A 7 kg controller with rack ears hangs by those ears between two rails of 30 mm slotted aluminium profile. Its ear holes miss the rails' slots, so something must join them. Take the middle of a rail's top face as the datum, x along the rail, y away from the controller.

- The rail's slot runs along y = 0 and takes M6 slot nuts anywhere in x.
- The ear is 3 mm thick and lies level over the rail as far as y = 1.5. Its M6 holes are at x ±38.1, y −7.45.
- A neighbouring plate leaves 47 mm of room to either side in x.
- The controller is taken out at each battery service, so its threads must last.
- Outdoor air, dry weather. Forty a year, the same for both sides.

The ear's holes lie 7.45 mm beside the slot, and the slot nut's thread sits in the slot's middle, so no screw can reach it directly. A strip between ear and rail solves this: two screws go down into the slot, and two threads take the ear.

I make it of 6 mm mild steel. That gives the M6 threads six turns in a metal that stands repeated use better than aluminium. The slot screws sit at x ±20 and are countersunk, because the ear lies over them and must bear flat. Their heads need 3.7 mm of the 6.

The strip is 89 mm long, inside the 94 available, and 27 mm wide, from the rail's inner edge to 3 mm short of the outer one. It is laser-cut, drilled and tapped in a jig, tumbled, and zinc-plated against rust. It is symmetrical end to end, so one piece serves both rails.

CAD program (build123d, mm):

```python
"""Rack strip."""

from collections import namedtuple
from build123d import *

RECESS_D = 11
RECESS_STEP = 0.6
PROFILE = 30
RACK_OPENING, RACK_HOLES = 450, (76.2, 465.1)  # 19 inch, two units, IEC 60297
FRAME_HALF = (RACK_OPENING + PROFILE) // 2
CONTROLLER = (89, 444, 352)
RACK_STRIP_T, RACK_STRIP_SCREW = 6, 20


def corners(x, y, z=0, about=(0, 0)):
    return [Vector(about[0] + i * x, about[1] + j * y, z) for i in (-1, 1) for j in (-1, 1)]


def half_section(profile):
    """The face through the corners (diameter, z), to be revolved about z."""
    return Face(Wire.make_polygon([(d / 2, 0, z) for k, (d, z) in enumerate(profile) if (d, z) != tuple(profile[k - 1])]))


def turned(profile, at=Location()):
    return Solid.revolve(half_section(profile), 360, Axis.Z).moved(at)


def outline(points, radius=0):
    """A flat face with rounded corners."""
    face = Face(Wire.make_polygon([tuple(p) for p in points]))
    face = face if face.normal_at().Z > 0 else -face
    return face.fillet_2d(radius, face.vertices()) if radius else face


def oblong(x0, x1, y0, y1, radius=0):
    return outline([(x0, y0), (x1, y0), (x1, y1), (x0, y1)], radius)


def facing(point, way):
    """A place whose z points along way."""
    return Plane(origin=point, z_dir=way).location


Drilled = namedtuple("Drilled", "at way d depth thread thread_depth sink reamed recess fine", defaults=(0, 0, 0, False, 0, 0))
PITCH = {2.5: 0.45, 3: 0.5, 4: 0.7, 5: 0.8, 6: 1, 8: 1.25, 12: 1.75}
CLEARANCE = {2.5: 2.9, 3: 3.4, 4: 4.5, 5: 5.5, 6: 6.6, 8: 9}
SUNK_HEAD = {3: 6.72, 4: 8.96, 5: 11.2, 6: 13.44, 8: 17.92}  # ISO 10642
UP, DOWN = Vector(0, 0, 1), Vector(0, 0, -1)


def sunk(at, way, m, depth, recess=0):
    """recess: how far a bore for the countersink reaches out from the head."""
    return Drilled(Vector(at), Vector(way), CLEARANCE[m], depth, sink=SUNK_HEAD[m], recess=recess)


def tapped(at, way, m, depth, fine=0):
    """fine: the pitch, if it isn't the coarse one."""
    pitch = fine or PITCH[m]
    return Drilled(Vector(at), Vector(way), round((m - pitch) * 20 + 0.01) / 20, depth + 2 * pitch, m, depth, fine=fine)


def drill(holes):
    """Takes the holes out of the piece that is being built."""
    cutters = []
    for hole in holes:
        profile = [(0, -hole.depth - 0.3 * hole.d), (hole.d, -hole.depth)]
        if hole.thread:
            profile += [(hole.d, -hole.thread_depth), (hole.thread, -hole.thread_depth)]
        if hole.sink:
            profile += [(hole.d, (hole.d - hole.sink) / 2), (hole.sink, 0)]
        if hole.recess:
            profile.append((RECESS_D, RECESS_STEP))  # the rim of the drill's point
        cutters.append(turned([*profile, (profile[-1][0], hole.recess or 1), (0, hole.recess or 1)], facing(hole.at, -hole.way)))
    add(cutters, mode=Mode.SUBTRACT)


CONTROLLER_SCREWS = corners(RACK_HOLES[0] / 2, RACK_HOLES[1] / 2)


def rack_strip_flat():
    """y = 0 is the middle of the top rail."""
    return oblong(-CONTROLLER[0] / 2, CONTROLLER[0] / 2, -PROFILE / 2, PROFILE / 2 - 3, 2)


def rack_strip_holes():
    return [*(sunk((side * RACK_STRIP_SCREW, 0, RACK_STRIP_T), DOWN, 6, RACK_STRIP_T + 1) for side in (-1, 1)),
            *(tapped((p.X, p.Y - FRAME_HALF, RACK_STRIP_T), DOWN, 6, RACK_STRIP_T + 2) for p in CONTROLLER_SCREWS if p.Y > 0)]


face = rack_strip_flat()
thickness = RACK_STRIP_T
holes = rack_strip_holes()

with BuildPart() as part:
    extrude(face, thickness, dir=UP)
    if holes:
        drill(holes)

result = part.part
```
